In the nose of an actuator's aluminium guide tube, a bush has to guide a sliding stainless rod, wipe it and stop it turning against up to 1.9 N m, with grease but no later fitting work. The rod is 9 mm across with six round flutes, each cut by a 2.5 mm circle 1.1 mm deep, and lobe edges of 0.6 mm radius. Measured back from the nose, the 29 mm tube is bored 12.5 mm for 1.5 mm and then 14 mm to a depth of 19.45 mm, and four radial holes at 5.3 mm are 3.5 mm wide inside and 5 mm in their outer 3 mm, with a cone between; 5,000 are needed each year.

The bush is moulded directly in the tube, in PBT-GF30, so the bore takes the rod's profile from a splined core and nothing is pressed or broached.

Plastic shrinks away from a bore and would rattle. Here it also fills the four stepped holes. As the bush shrinks, it draws the heads of these lugs onto their cone seats, which centre it and hold it tight. The four 3.5 mm necks take the torque: 1.9 N m at 7 mm radius is 270 N, or 7 MPa in shear. The tube's lip keeps the bush from being dragged out of the nose.

To 7 mm behind the nose the bore is straight, with 0.1 mm of clearance all round. That guides the rod but can't wipe it: dust and grease finer than the 0.1 mm gap would pass. So the bush's face has a recess 11 mm wide and 2 mm deep, which a second shot in the mould fills with soft polyester elastomer. This bonds to the PBT as it is moulded, so nothing is fitted later. The program draws both shots as one solid, with the wiper as it stands before the rod is in. The wiper has the rod's profile and narrows from the bore's clearance to a lip at the face, 0.15 mm tight all round. The rod can shift 0.1 mm sideways in the bore, and the lip is then still 0.05 mm tight on the side that the rod leaves. The taper leads the rod's end in from behind, and a second core, smaller at the lip, also draws out to the rear. Behind the wiper, 5 mm of straight bore remain as the guide. Behind that the bore opens at 1°, so the core draws out to the rear. A conical mouth at the rear leads the rod in during assembly. The lugs end flush with the tube.

The part in FreeCAD (millimetres):

```python
"""Spline bush. Moulded in the tube's nose; z = 0 is its face, and its lugs end flush with the tube."""

import math
import FreeCAD as App
import Part
from FreeCAD import Vector

LEAD_IN = 0.4
SEAT_END = 3.5  # from the motor's mounting face back to the end of its front bearing's seat
WAVE_H = 1.6
PLATE_RIM_T = 1.4
PLATE_T = 3.25
STOP_T = 3
STROKE = 50.8
SPLINE_D = 9
FLUTES, FLUTE_D, FLUTE_DEPTH, LOBE_R = 6, 2.5, 1.1, 0.6
SPLINE_PLAY, SPLINE_LAND, SPLINE_DRAFT = 0.1, 7, 1  # in the bush
WIPER_L, WIPER_SQUEEZE = 2, 0.15  # second shot, in a recess 11 wide; the squeeze exceeds the play, so the lip touches all round when the rod shifts
TUBE_D = 29
NOSE_AT = 70
BUSH_D = 14
LIP_L = 1.5
BUSH_FACE_D = 12.5
LUGS = 4
LUG_D = 5
LUG_BACK = 5.3
LUG_NECK_D, LUG_HEAD_L = 3.5, 3  # each lug has a head on a cone seat, which the shrinking bush draws tight
WAVE_AT = -SEAT_END - WAVE_H
PLATE_AT = WAVE_AT - PLATE_RIM_T
INNER_STOP = PLATE_AT + PLATE_T
BUSH_L = NOSE_AT - INNER_STOP - STOP_T - STROKE
ORIGIN, Y, Z = Vector(0, 0, 0), Vector(0, 1, 0), Vector(0, 0, 1)


def tan(degrees):
    return math.tan(math.radians(degrees))


def half_section(*corners):
    """A section through the axis from (radius, z) corners."""
    points = [Vector(r, 0, z) for r, z in corners]
    return Part.Face(Part.makePolygon(points + points[:1]))


def spline_section(play=0, z=0):
    """Six rounded lobes between round flutes, one of which is on +x; larger all round by play."""
    radius, lobe = SPLINE_D / 2 + play, LOBE_R + play
    flute_at = (SPLINE_D + FLUTE_D) / 2 - FLUTE_DEPTH
    lobe_at = SPLINE_D / 2 - LOBE_R
    reach = FLUTE_D / 2 + LOBE_R  # between the centres of a flute and the rounding beside it
    angle = math.acos((lobe_at**2 + flute_at**2 - reach**2) / (2 * lobe_at * flute_at))
    half_pitch = math.pi / FLUTES

    outward = Vector(math.cos(angle), math.sin(angle), 0)
    centre = outward * lobe_at
    to_flute = (Vector(flute_at, 0, 0) - centre).normalize()
    outer = centre + outward * lobe
    middle = centre + (outward + to_flute).normalize() * lobe
    inner = centre + to_flute * lobe
    low_outer, low_middle, low_inner = [Vector(p.x, -p.y, 0) for p in (outer, middle, inner)]
    crest = Vector(radius * math.cos(half_pitch), radius * math.sin(half_pitch), 0)
    next_angle = 2 * half_pitch - angle
    next_outer = Vector(radius * math.cos(next_angle), radius * math.sin(next_angle), 0)
    arcs = [
        (low_outer, low_middle, low_inner),
        (low_inner, Vector(flute_at - FLUTE_D / 2 + play, 0, 0), inner),
        (inner, middle, outer),
        (outer, crest, next_outer),
    ]

    edges = []
    for i in range(FLUTES):
        place = App.Placement(Vector(0, 0, z), App.Rotation(Z, i * 360 / FLUTES))
        edges += [Part.Arc(*[place.multVec(p) for p in arc]).toShape() for arc in arcs]
    return Part.Wire(edges)


def lugs():
    """Four stepped cross holes behind the nose (z = 0), which the bush fills."""
    head, neck, seat = LUG_D / 2, LUG_NECK_D / 2, TUBE_D / 2 - LUG_HEAD_L
    cone = seat - (head - neck) * tan(31)
    lug = half_section((0, BUSH_FACE_D / 2), (neck, BUSH_FACE_D / 2), (neck, cone), (head, seat), (head, TUBE_D), (0, TUBE_D)).revolve(ORIGIN, Z, 360)
    lug = lug.rotated(ORIGIN, Y, 90).translated(Vector(0, 0, -LUG_BACK))
    return lug.multiFuse([lug.rotated(ORIGIN, Z, i * 360 / LUGS) for i in range(1, LUGS)])


def spline_way():
    """The bore of both shots: the wiper narrows to a tight lip at the nose (z = 0); behind it the bush is straight, then drafted."""
    rear_play = SPLINE_PLAY + (BUSH_L - SPLINE_LAND) * tan(SPLINE_DRAFT)
    land = Part.Face(spline_section(SPLINE_PLAY, -WIPER_L)).extrude(Vector(0, 0, WIPER_L - SPLINE_LAND))
    wiper = Part.makeLoft([spline_section(-WIPER_SQUEEZE), spline_section(SPLINE_PLAY, -WIPER_L)], True, True)
    rear = Part.makeLoft([spline_section(SPLINE_PLAY, -SPLINE_LAND), spline_section(rear_play, -BUSH_L)], True, True)
    lead_in = half_section((0, -BUSH_L), (SPLINE_D / 2 + LEAD_IN, -BUSH_L), (SPLINE_D / 2 - FLUTE_DEPTH, LEAD_IN + FLUTE_DEPTH - BUSH_L),
                           (0, LEAD_IN + FLUTE_DEPTH - BUSH_L)).revolve(ORIGIN, Z, 360)
    return land.multiFuse([wiper, rear, lead_in]).removeSplitter()


# both shots, bonded as one part
bush = lugs().common(Part.makeCylinder(TUBE_D / 2, BUSH_L, Vector(0, 0, -BUSH_L)))
body = half_section((0, 0), (BUSH_FACE_D / 2, 0), (BUSH_FACE_D / 2, -LIP_L), (BUSH_D / 2, -LIP_L), (BUSH_D / 2, -BUSH_L), (0, -BUSH_L)).revolve(ORIGIN, Z, 360)
bush = bush.fuse(body).removeSplitter()
bush = bush.cut(spline_way())

result = bush
Part.show(result)
```
